Suction cups on a glazing machine are moved along square arms to suit each pane. This part slides on the arm and carries one cup.

The arm is a plated steel tube, 45 mm square, with holes for an M8 knob every 75 mm along one side. The knob's stud passes through your part and the arm's near wall and presses on the far wall. An M8 weld nut for it (DIN 929) goes on that side, and its 10.5 mm collar sits in your part's wall. On the opposite side a 35 mm tube, 50 mm long, is welded on to guide the cup's stem.

Each cup carries 1.5 kN of pane, acting 105 mm in front of the arm's centreline. The part must slide by hand when wet and dirty and must not jam. Four a machine, so 600 a year.

A length of square tube has the right shape: 52 mm square, 3 mm wall, 72 mm long. Inside it measures 46 mm, which leaves 0.5 mm on each side of the arm. That slides with dirt on it and does not rock much, and the knob takes up the play.

The pane's weight twists the sleeve with 1.5 kN x 105 mm = 158 N m. When the arm stands upright, this bears on the sleeve's two ends with about 2.2 kN each. The length is about one and a half times the arm's width, which keeps those forces moderate and helps against jamming as it is pushed along.

One 10.5 mm hole, halfway along one wall, takes the weld nut's collar and lets the M8 stud through. The usual 9 mm clearance hole for M8 would be 1.5 mm too small for the collar, and the nut couldn't seat. The other three walls stay plain, and the flat opposite takes the guide tube's weld.

The sleeve can't be sawn from stock, since square tube is stocked in 50 and 60 mm, not in 52. A 50 mm tube with 2 mm wall has the same inside, but its walls have less than half the bending strength. So the sleeve is folded from 3 mm sheet as two channels, 52 mm wide and 26 mm deep, and butt-welded through their full thickness along the two walls that carry neither nut nor guide tube. The beads are ground flush inside, where they would take up the 0.5 mm of play. The model shows the two channels as the one closed tube that they are after welding. S235 folds and welds easily. After welding, the assembly is zinc plated, since paint would scrape off inside.

CAD program (CadQuery, mm):

```python
"""Holder sleeve."""

import cadquery as cq

NUT_COLLAR_D = 10.5  # M8 weld nut, DIN 929
ARM_WALL = 3
HOLDER_W = 52
HOLDER_L = 72


def box_section(w, h, wall, length):
    outer = cq.Workplane("XY").box(w, h, length).edges("|Z").fillet(2 * wall)
    inner = cq.Workplane("XY").box(w - 2 * wall, h - 2 * wall, length).edges("|Z").fillet(wall)
    return outer.cut(inner)


part = box_section(HOLDER_W, HOLDER_W, ARM_WALL, HOLDER_L)  # two folded channels, butt-welded at x = 0 and flush inside
nut_hole = (
    cq.Workplane("YZ")
    .workplane(offset=-HOLDER_W / 2)
    .circle(NUT_COLLAR_D / 2)
    .extrude(2 * ARM_WALL)
)

result = part.cut(nut_hole)
```
